In the front axle of a model truck, this shaft takes the drive from a propeller shaft and turns a bevel pinion. The propeller shaft lies in line with it and ends in an 11 mm ball with a 3 mm cross pin, 16 mm long, which must slide in endways. From the ball's centre, two 8 x 16 x 5 mm bearings sit at 17 to 22 mm and 30 to 35 mm; their inner rings are 10.6 mm across. The pinion's back is at 35 mm. It has a 7.06 mm bore with two flats 5.06 mm apart, 5 mm deep, and a countersunk hole for an M3 x 10 screw from its front, where the head lies 43.5 mm from the ball's centre. Torque reaches 3.3 N m, and the pinion's teeth push sideways with about 500 N. We need 10,000 a year.

Everything is on one axis, so the shaft is turned in one piece from 16 mm bar, with the drive cup at one end. The steel is 42CrMo4, hardened right through for the pin's rubbing. Hardening distorts it slightly, so the 8 mm bearing length is ground afterwards.

The cup has an 11.2 mm bore for the ball and a 3.2 mm slot, open at the mouth, for the pin. A 10.4 mm shoulder stops 0.1 mm from the first bearing and can touch only its inner ring.

At the far end a 7 mm key with flats 5 mm apart drives the pinion, and an M3 thread takes the screw that clamps it. The key is 4.7 mm long, so the pinion seats on the step behind it and not on the key's end. This is the weakest section. Even a 5 mm round with a 3 mm hole would see only 3,300 / 21.4 = 155 MPa from the torque. The teeth's push, about 5.5 mm beyond the step, would add some 260 MPa in bending, and the hardened steel carries both.

The part in OpenSCAD (millimetres):

```openscad
// Pinion shaft. The ball's centre is the origin, and the pinion's end points to -z.

$fn = 96;

SIDES = [-1, 1];  // left, right
AXLE_D = 8;
SHOULDER = 10.4;
BEARING_W = 5;
END_PLAY = 0.1;  // between the shoulder and the first bearing
CUP_D = 16;
CUP_BORE = 11.2;
CUP_MOUTH = 5.5;
CUP_SLOT = 3.2;
CUP_FLOOR = 6.7;
SLOT_SHORT = 0.5;
PINION_CUP = 61;  // the ball's centre, from the axis of the gear that the pinion drives
PINION_SEATS = [26, 39];  // the bearings' nearer faces, from the same axis
KEY_D = 7;
KEY_FLATS = 5;
KEY_L = 4.7;

stock = 0;

near = PINION_SEATS[1] + BEARING_W + END_PLAY - PINION_CUP;
far = PINION_SEATS[0] - PINION_CUP;
end = far - KEY_L;
r = (AXLE_D + stock) / 2;

eps = 0.01;

// Slotted for a dogbone's pin.
module cup_shaft(base, shaft) {
    difference() {
        rotate_extrude()
            polygon(concat(
                [[0, CUP_MOUTH], [CUP_D / 2, CUP_MOUTH], [CUP_D / 2, -base]],
                shaft,
                [[0, shaft[len(shaft) - 1][1]]]
            ));

        // bore
        translate([0, 0, -CUP_FLOOR])
            cylinder(d = CUP_BORE, h = CUP_MOUTH + CUP_FLOOR + eps);

        // slot
        translate([0, 0, SLOT_SHORT - CUP_FLOOR])
            linear_extrude(CUP_MOUTH + CUP_FLOOR - SLOT_SHORT + eps)
                square([CUP_D + 2, CUP_SLOT], center = true);
    }
}

function tip(d, z) = [[d / 2, z + 0.4], [d / 2 - 0.4, z]];

module flats() {
    translate([0, 0, far])
        mirror([0, 0, 1])
            linear_extrude(KEY_L + eps)
                for (s = SIDES)
                    translate([s * (KEY_FLATS + KEY_D) / 2, 0])
                        square([KEY_D, 2 * KEY_D], center = true);
}

difference() {
    cup_shaft(10, concat(
        [[SHOULDER / 2, -10], [SHOULDER / 2, near], [r, near], [r, far], [KEY_D / 2, far]],
        tip(KEY_D, end)
    ));

    flats();

    for (hole = [[3, 7.5], [2.5, 9]])  // M3
        translate([0, 0, end - eps])
            cylinder(d = hole[0], h = hole[1] + eps);
}
```
